A 3 kg flat-twin engine with its generator rides on a drone's deck on six rubber isolators, 18 mm across, and this part joins the two, under constant vibration at 7,000 rpm. The generator's stator is fixed to the crankcase and its rotor to the crankshaft, and 5.7 N m passes between them. In mm from the crankcase's centre, y rearward, the engine has M5 threads at (±24, ±20), and the isolators M4 threads at (±70, −58), (±70, 8) and (±53, 46), their tops on one level with the engine's feet a few millimetres above it; a throttle servo's bracket hangs from M3 screws at (0, −102) and (0, −68.5). The engine's 30 mm square intake passes down through that level at the centre and is already fitted, and behind it, from y 39 to 65, the 108 mm generator dips 12 mm below that level.

The engine's feet stand just above the isolators, so one flat plate between them joins the two, laser-cut from 4 mm 6061 and anodised.

The fitted intake rules out a closed hole in the middle. I cut a slot 36 mm wide, open to the rear, so that the plate slides in under the crankcase from the front and passes the intake with 3 mm on each side.

The generator dips below the plate's level on the centre line, but its round side rises quickly outward. The two rear arms therefore pass either side of it, out to the isolators at x ±53. At their inner edges, 43 mm out, the cup is already about 5 mm above the plate.

Each isolator gets an arm 20 mm wide, a little more than the rubber. Torque puts no steady load on the plate: the generator holds back the crankshaft from the same crankcase that the engine pushes against, so the 5.7 N m cancels there. The arms feel the running engine only as vibration, from the firing pulses and from the two pistons, which rock it because their cylinders stand 20 mm apart along the crankshaft. A tongue at the front carries the servo, so servo and throttle move together on the rubber. Inside corners have a 5.5 mm radius against fatigue cracks.

The part in CadQuery (millimetres):

```python
"""Engine mount. A plate that slides under the crankcase from the front, on both sides of the intake."""

import cadquery as cq

CLEAR = {2: 2.4, 3: 3.4, 4: 4.5, 5: 5.5}
STRAP_Y = 58
POST_X = 70
ENGINE_FEET = [(x, y) for x in (-24, 24) for y in (-20, 20)]
MOUNT_T = 4
MOUNT_SLOT = 36
MOUNT_ARM_R = 10
ISOLATORS = [(s * POST_X, y) for y in (-STRAP_Y, 8) for s in (-1, 1)]
ISOLATORS += [(-53, 46), (53, 46)]  # beside the generator, behind the engine's centre of mass
SERVO_Y = -80
SERVO_BRACKET_SCREWS = (-22, 11.5)


def symmetric(half, radius):
    """An outline from the corners of its right half, rounded."""
    corners = [*half, *[(-x, y) for x, y in half[::-1]]]
    return cq.Sketch().polygon([*corners, corners[0]]).vertices().fillet(radius)


SERVO_BRACKET_SPOTS = [(0, SERVO_Y + y) for y in SERVO_BRACKET_SCREWS]

(x, front), (_, rear), (tail_x, tail), r = *ISOLATORS[1::2], MOUNT_ARM_R
side, back = ENGINE_FEET[-1][0] + r, ENGINE_FEET[-1][1] + 8
nose = SERVO_BRACKET_SPOTS[0][1] - 8
half = [(r, nose), (r, front + r), (side, front + r), (side + r, front - r), (x + r, front - r), (x + r, front + r), (side + 2 * r, front + r), (side, front + 3 * r),
        (side, rear - r), (x + r, rear - r), (x + r, rear + r), (tail_x + r, back), (tail_x + r, tail + r), (tail_x - r, tail + r), (tail_x - r, back),
        (MOUNT_SLOT / 2, back), (MOUNT_SLOT / 2, -MOUNT_SLOT / 2)]
mount = cq.Workplane("XY").placeSketch(symmetric(half, 5.5)).extrude(MOUNT_T)
for size, spots in ((4, ISOLATORS), (5, ENGINE_FEET), (3, SERVO_BRACKET_SPOTS)):
    mount = mount.faces(">Z").workplane(origin=(0, 0, 0)).pushPoints(spots).hole(CLEAR[size])

result = mount
```
